The travel gearmotor of a pallet shuttle stands on this base, which must let it slide 13 mm along the lane to take up chain wear; 150 are built a year. From the reducer's flange face (x, toward the chain) and its axis with a new chain (y, in the take-up direction), an upright bracket 84 mm wide and 9.53 thick stands at x 0 to 9.53 and is welded on from both sides, and the floor has M8 threads at x 46 and 69, y −15.5 and 26.5. The chain fills x 20 to 37 above the base, a wall stands at x 97.6, and the chain pulls with up to 2.2 kN along the lane, at most 106 above the floor.

The take-up makes the shape: four slots along the lane, 24 long and 9 wide, let the M8 screws travel 15, which covers the 13 asked for with 2 to spare. They lie at x 46 and 69, beyond the chain, where a key reaches the screws from above.

The plate is 92 by 84. It starts 10 behind the flange face, which leaves a land for the bracket's second weld, and ends at 82, 15.6 short of the wall.

The pull tips the motor with 2.2 kN × 106 mm = 233 N·m. Taken about the plate's edge, the far pair of screws holds about 1.5 kN each with a new chain and 2.0 kN at the end of the take-up, little for M8. S355 plate of 9.53, the bracket's own gauge, lets both come from one sheet. It is laser-cut, tumbled, welded to the bracket and zinc-plated with it.

The model, in CadQuery:

```python
"""Travel foot."""

import cadquery as cq

T_SIDE = 9.53
CLEAR = {3: 3.4, 4: 4.5, 5: 5.5, 6: 6.6, 8: 9, 10: 11}  # ISO 273 medium
BRACKET_W = 84
FOOT_L = 82
ROWS = ((46, 69), (46, 69))
SLOT = 24
SLOT_Y = 21
FOOT_HEEL = 10  # behind the reducer's face, a land for the bracket's second weld
SIDES = (-1, 1)


def foot_slots():
    """A motor bracket's slots: across its foot, and out from the reducer's face."""
    return [(s * SLOT_Y, row) for s, rows in zip(SIDES, ROWS) for row in rows]


slots = (
    cq.Workplane("XY")
    .pushPoints([(row, y) for y, row in foot_slots()])
    .slot2D(SLOT, CLEAR[8], 90)
    .extrude(T_SIDE)
)

foot = (
    cq.Workplane("XY")
    .center((FOOT_L - FOOT_HEEL) / 2, 0)
    .rect(FOOT_L + FOOT_HEEL, BRACKET_W)
    .extrude(T_SIDE)
    .edges("|Z")
    .fillet(4)
    .cut(slots)
)

result = foot
```
